In a microscope stage, twelve 3 mm balls roll in a row between two facing guides. This part keeps them spaced and holds them as one unit during assembly.

- The guide faces are 8 mm high and 1 mm apart. Each has a 3.5 mm high groove at the balls' mid-height, open in the middle.
- The shortest tracks are 109 mm long. The row shifts 39 mm along them and may creep 1 mm more; no ball may run off.
- Pins stand 0.8 mm out into the gap and push the part back if it creeps. They are 122 mm apart, face to face, where the row shifts 39 mm, and 110 mm apart where it shifts 27 mm. The part needs 1 mm of play there.
- The balls must turn freely and not fall out when the unit is handled.
- It carries no load beyond the balls and the push of the pins, and runs in grease.
- 8,000 a year, four per stage.

Both pin spacings allow the same length: 122 - 39 - 1 = 82 mm, and 110 - 27 - 1 = 82 mm. One part therefore serves all four places.

It is stamped from 0.5 mm brass strip, 5.5 mm high, which leaves 0.25 mm on each side in the gap. The pins reach across its full thickness. Twelve holes at 6 mm pitch put the end balls 66 mm apart; with 40 mm of movement they need 106 mm of the 109 mm track.

The holes are 3.1 mm, so the balls turn freely. Once a ball is in, two small lugs are staked up over it from each face. They lean in to 2.8 mm apart, less than the ball, and hold it without pinching. The lugs stand 0.4 mm high, slightly more than the gap allows, but they lie at mid-height, where the grooves are open. Brass stakes without cracking.

CAD program (CadQuery, mm):

```python
"""Cage. With two lugs staked up from each face over every ball, which stays free to roll."""

import cadquery as cq

BALLS, BALL_PITCH = 12, 6
BALL_X = [(n - (BALLS - 1) / 2) * BALL_PITCH for n in range(BALLS)]
CAGE_L, CAGE_H, CAGE_T, CAGE_HOLE = 82, 5.5, 0.5, 3.1
LUG_W, LUG, DENT = 0.8, [(1.6, 0), (1.4, 0.4), (1.6, 0.4), (1.9, 0)], [(1.9, 0), (2, -0.15), (2.5, -0.15), (2.8, 0)]  # staked over each ball


def cage_blank():
    return (
        cq.Workplane("XY")
        .box(CAGE_L, CAGE_H, CAGE_T)
        .edges("|Z")
        .fillet(1)
        .faces(">Z")
        .workplane()
        .pushPoints([(x, 0) for x in BALL_X])
        .hole(CAGE_HOLE)
    )


def staked(section):
    """The section on both sides of every ball, on both faces of the cage."""
    profiles = cq.Workplane("XZ")
    for ball_x in BALL_X:
        for side in (1, -1):
            for face in (1, -1):
                profiles = profiles.polyline(
                    [(ball_x + side * x, face * (CAGE_T / 2 + z)) for x, z in section]
                ).close()
    return profiles.extrude(LUG_W / 2, both=True)


result = cage_blank().union(staked(LUG)).cut(staked(DENT))
```
